A sealing strip, 25 × 1 mm with one punched hole, ends at a carriage and must be held there at the right height. A clamp presses on it from above; your part goes underneath.

Measure from the carriage's end face. The carriage has a flat step, with an M4 thread 12 mm inside the face. A pad rises 20 mm inside it. The strip's hole is 8 mm outside the face, beyond the step, with nothing below. The strip's underside must lie 4 mm above the step. Both places have an M4 screw from above, through the clamp.

At fitting, clamp, strip and plate are first joined, then pushed together toward the pad by up to 2 mm with 20 N, to draw the strip snug, and then screwed down.

The whole travels in a slot 18 mm wide. At a hard stop only 20 mm remain outside the end face. Chips and oil mist; 3,200 a year.

The outer screw has no carriage under it, so the plate itself must be the nut. In 4 mm of stainless 304 an M4 thread has one diameter of length. At 2 Nm the screw pulls about 2.5 kN. The plate's thread is 7/8 of its pitch wide at the root, so it bears 2,500 / (7/8 × π × 4 × 4) = 57 MPa in shear, about half of the 120 MPa at which 304 yields.

The 4 mm thickness is also the height the strip needs, so a flat blank does it: laser-cut from sheet, then drilled and tapped, with no bends.

The inner hole is a slot 4.5 mm wide with 2 mm of travel. Plate, strip and clamp can thus be joined first and drawn snug as one before the inner screw holds them.

The outline is 32 × 15 mm with R2 corners. It clears the slot by 1.5 mm a side and stands 13 mm out of the carriage, 14 at the outer end of its slot, so 6 mm remain at a hard stop.

CAD program (CadQuery, mm):

```python
"""Clamp plate.

x runs outward from the plate's inner end, which lies 19 mm inside the carriage's end face when the inner screw is in the middle of its slot.
z runs up from the step. STRIP_Z and STEP_Z are heights from the base of the frame in which the carriage runs; only their difference counts here.
"""

import cadquery as cq

CLEAR = {4: 4.5, 5: 5.5, 6: 6.6, 8: 9.0}
STRIP_Z = 93.5
RIB_W = 15
STEP_Z = 89.5
CLAMP_L = 32
CLAMP_R = 2
CLAMP_HOLES = 20
CLAMP_HOLE_X = 7
CLAMP_PLATE_T = STRIP_Z - STEP_Z
CLAMP_TAKE_UP = 2  # slot in clamp and plate, along which they draw the strip snug

CLAMP_SCREWS = [CLAMP_HOLE_X, CLAMP_HOLE_X + CLAMP_HOLES]

plate = (
    cq.Workplane("XY")
    .box(CLAMP_L, RIB_W, CLAMP_PLATE_T, centered=(False, True, False))
    .edges("|Z")
    .fillet(CLAMP_R)
    .faces(">Z")
    .workplane(origin=(0, 0, CLAMP_PLATE_T))
    .moveTo(CLAMP_SCREWS[0], 0)
    .slot2D(CLAMP_TAKE_UP + CLEAR[4], CLEAR[4])
    .cutThruAll()
    .faces(">Z")
    .workplane(origin=(0, 0, CLAMP_PLATE_T))
    .moveTo(CLAMP_SCREWS[1], 0)
    .hole(4)
)

result = plate
```
